A cover is needed for the encoder at the back of a 110 mm frame motor: dust, oil mist, 90 °C, 6,000 a year. Heights are rearward from the rear shield's flat face, positions from the shaft's axis.

- Shield: a 91 mm platform stands 2.5 mm high. The flat face round it has a 100.3 mm waist, four lobes 42.8 mm wide and 109.3 mm across, and four more round the screws, out to 54.7 mm radius. Four M4 threads, 9.5 mm deep, at 50 mm radius on the diagonals. A 1 mm gasket round the platform should end at 0.8 mm.
- Inside: a circuit board reaches 42.5 mm radius at a height of 14.3 mm; plugs, pins and wires reach 19 mm within 36.5 mm radius.
- On top, a cable exit cover bridges shield and cover on a flat 53.5 mm above the axis, back to 13 mm. It brings two M3 screws at 14.5 mm each side and 4 mm back, reaching in 4.6 mm. Leads with plugs already on drop in between them, through 17 mm of width, back to 9.8 mm.

The motor's body, 244 mm long from its mounting face, ends 24 mm behind the shield's flat face.

A thin closed shell with bosses, 6,000 a year, is a pressure die casting in A380, with walls of about 3 mm and a 2 mm top.

Only the middle of the encoder is tall. The cover is 16.2 mm high, which clears the board by 0.7 mm, and a dome raises the centre by 7 mm over plugs and wires.

Four screw bosses reach in over the platform. A 91.05 mm register, 1.7 mm deep, is milled in their ends: it centres the cover, and its floor lands on the platform, so the gasket ends at 0.8 mm whatever the screws' torque.

The top is milled flat at 53.5 mm in the same relation to the register, so that it lines up with the shield's flat. The roof is 7.8 mm thick under the M3 threads and 3 mm between them. There a 17 mm notch, open to the rim, lets the plugged leads be laid in.

The model, in build123d:

```python
"""Encoder cover. z = 0 is its rim, 0.8 mm behind the shield's flat face, and z runs rearward.

Distances behind the housing, the motor's middle piece, are 20 mm more than those behind the shield's flat face.
"""

import math
from functools import cache
from build123d import *

FRAME = 110
BODY_LENGTH = 244
CORNER_R = 55  # the recessed corners, which let the mounting bolts in
DRAFT, CORE_DRAFT = 1, 3  # degrees: the outside leans by the first, the inside by their difference, 2
CAST_R = 1.6  # inside corners
FRONT_LENGTH = 20
HOUSING_LENGTH = 180
REAR_Z = -FRONT_LENGTH - HOUSING_LENGTH
REAR_LENGTH = 20
LOBE_W, LOBE_SQUARE = 43.5, 83.5
WAIST_R, LOBE_EDGE = 50.5, 1.8
PLATFORM_D, PLATFORM_H = 91, 2.5  # carries the encoder and centres its cover
COVER_GASKET_SET = 0.8
COVER_AT = REAR_LENGTH + COVER_GASKET_SET
COVER_H = 16.2
COVER_BOSS_W, COVER_BOSS_R = 7, 42.5  # the screw bosses reach in over the platform
REGISTER_PLAY, REGISTER_DEPTH = 0.05, PLATFORM_H - COVER_GASKET_SET
COVER_WALL, COVER_TOP_T = 3, 2
DOME_R, DOME_TOP_R = 42, 37  # raised middle
DOME_H = BODY_LENGTH + REAR_Z - COVER_AT - COVER_H
COVER_SCREW_R = 50
COVER_CORE_D = (2.8, 3.9)  # screw holes as cast
M3_DRILL = 2.5
M4_CLEAR = 4.5
M3_TAP_DEPTH, M3_DRILL_DEPTH = 5.5, 6.5
PAD_Y = 53.5  # the flat under the cable exit cover
ROOF_T, ROOF_CHANNEL_W = 7.8, 20  # thick under the exit cover's screws
WIRE_NOTCH_W, WIRE_NOTCH_L = 17, 9
WIRE_NOTCH_R, WIRE_NOTCH_DEPTH = 3, 4.5
EXIT_SCREW_X, EXIT_SCREW_AT = 14.5, (7.5, 24)
ON_Z = (Align.CENTER, Align.CENTER, Align.MIN)


def polar(radius, angle):
    return radius * math.cos(math.radians(angle)), radius * math.sin(math.radians(angle))


def slope(angle):
    return math.tan(math.radians(angle))


COVER_SCREWS = [polar(COVER_SCREW_R, 45 + 90 * k) for k in range(4)]
EXIT_SCREWS = [(side * EXIT_SCREW_X, at) for at in EXIT_SCREW_AT for side in (-1, 1)]


def half_section(*points, rounds=()):
    """A closed outline of (radius, z) for revolving; rounds: (radius, z, fillet) of corners to round."""
    with BuildSketch(Plane.XZ) as section:
        with BuildLine():
            Polyline(*points, close=True)
        make_face()
        for r, z, size in rounds:
            fillet(section.vertices().sort_by_distance((r, z, 0))[0], size)
    return section.sketch


def drafted(sketch, amount, angle):
    """The sketch extruded along z with its walls leaning in by the angle."""
    way = (0, 0, math.copysign(1, amount))
    solids = []
    for face in sketch.faces():
        with BuildPart() as block:
            extrude(face, amount=abs(amount), dir=way)
            draft(block.faces().filter_by(lambda f: abs(f.normal_at().Z) < 0.5), Plane(face.center(), z_dir=way), angle)
        solids += block.solids()
    return solids


def tapped_hole(d, tap_depth, drill_d, drill_depth):
    """Half section of a blind tapped hole under z = 0, ending in the drill's point."""
    return half_section((0, 0), (d / 2, 0), (d / 2, -tap_depth), (drill_d / 2, -tap_depth), (drill_d / 2, -drill_depth),
                        (0, -drill_depth - drill_d / 2 * slope(20)))


@cache
def tap(d, tap_depth, drill_d, drill_depth):
    with BuildPart() as hole:
        revolve(tapped_hole(d, tap_depth, drill_d, drill_depth), Axis.Z)
    return hole.part


def lobed_outline(at, plane):
    """Four flat lobes and four screw lobes on a round waist, as drafted at that distance behind the housing."""
    lean = at * slope(DRAFT)
    with BuildSketch(plane) as outline:
        Circle(CORNER_R - lean)
        Rectangle(LOBE_SQUARE - 2 * lean, LOBE_SQUARE - 2 * lean, mode=Mode.INTERSECT)
        Circle(WAIST_R - lean)
        Rectangle(FRAME - 2 * lean, LOBE_W - 2 * lean)
        Rectangle(LOBE_W - 2 * lean, FRAME - 2 * lean)
        fillet(outline.vertices(), LOBE_EDGE)
    return outline.sketch


def pad_plane(at=0.0):
    """The flat on top of a rear piece whose z = 0 lies that far behind the housing; its y runs forward."""
    return Plane((0, PAD_Y, -at), x_dir=(1, 0, 0), z_dir=(0, 1, 0))


@cache
def cover_room():
    """The inside of the encoder cover at its rim."""
    lean = COVER_AT * slope(DRAFT)
    across, lobe = FRAME - 2 * lean - 2 * COVER_WALL, LOBE_W - 2 * lean - 2 * COVER_WALL
    with BuildSketch() as room:
        Circle(WAIST_R - lean - COVER_WALL)
        Rectangle(across, lobe)
        Rectangle(lobe, across / 2, align=(Align.CENTER, Align.MAX))
        Rectangle(lobe, PAD_Y - ROOF_T, align=(Align.CENTER, Align.MIN))  # the roof takes two screws of the exit cover
        Rectangle(ROOF_CHANNEL_W, PAD_Y - COVER_WALL, align=(Align.CENTER, Align.MIN))
        with PolarLocations(COVER_BOSS_R, 4, 45):
            Rectangle(COVER_SCREW_R - COVER_BOSS_R, COVER_BOSS_W, align=(Align.MIN, Align.CENTER), mode=Mode.SUBTRACT)
        fillet(room.vertices(), 1.3)
    return room.sketch


@cache
def encoder_cover_casting():
    """z = 0 is the rim."""
    ceiling = COVER_H - COVER_TOP_T
    with BuildPart() as casting:
        add(drafted(lobed_outline(COVER_AT, Plane.XY), COVER_H, DRAFT))
        fillet(casting.faces().sort_by(Axis.Z)[-1].edges(), 1.2)
        revolve(half_section((0, ceiling), (DOME_R + CAST_R, ceiling), (DOME_R + CAST_R, COVER_H), (DOME_R, COVER_H), (DOME_TOP_R, COVER_H + DOME_H),
                             (0, COVER_H + DOME_H), rounds=[(DOME_R, COVER_H, CAST_R), (DOME_TOP_R, COVER_H + DOME_H, 3)]), Axis.Z)
        add(drafted(cover_room(), ceiling, CORE_DRAFT - DRAFT), mode=Mode.SUBTRACT)
        fillet(casting.faces().filter_by(Plane.XY).filter_by_position(Axis.Z, ceiling - 0.1, ceiling + 0.1).edges(), 0.8)
        revolve(half_section((0, ceiling), (DOME_R - 1.5, ceiling), (DOME_TOP_R - 1.5, ceiling + DOME_H), (0, ceiling + DOME_H),
                             rounds=[(DOME_TOP_R - 1.5, ceiling + DOME_H, 1.5)]), Axis.Z, mode=Mode.SUBTRACT)
        with Locations(*COVER_SCREWS):
            Cone(COVER_CORE_D[0] / 2, COVER_CORE_D[1] / 2, COVER_H, align=ON_Z, mode=Mode.SUBTRACT)
    return casting.part


pad = pad_plane(COVER_AT)
with BuildPart() as cover:
    add(encoder_cover_casting())
    # The bosses centre the cover on the platform, and land on it when the gasket is squeezed
    Cylinder((PLATFORM_D + REGISTER_PLAY) / 2, REGISTER_DEPTH, align=ON_Z, mode=Mode.SUBTRACT)
    with Locations(*COVER_SCREWS):
        Hole(M4_CLEAR / 2, 2 * COVER_H)
    split(bisect_by=pad, keep=Keep.BOTTOM)
    with Locations(pad):
        with Locations(*[(x, -at) for x, at in EXIT_SCREWS[2:]]):
            add(tap(3, M3_TAP_DEPTH, M3_DRILL, M3_DRILL_DEPTH), mode=Mode.SUBTRACT)
    with BuildSketch(pad):
        with Locations((0, -COVER_AT)):
            RectangleRounded(WIRE_NOTCH_W, 2 * WIRE_NOTCH_L, WIRE_NOTCH_R)  # open to the rim, so that the plugged leads are laid in
    extrude(amount=-WIRE_NOTCH_DEPTH, mode=Mode.SUBTRACT)

result = cover.part
```
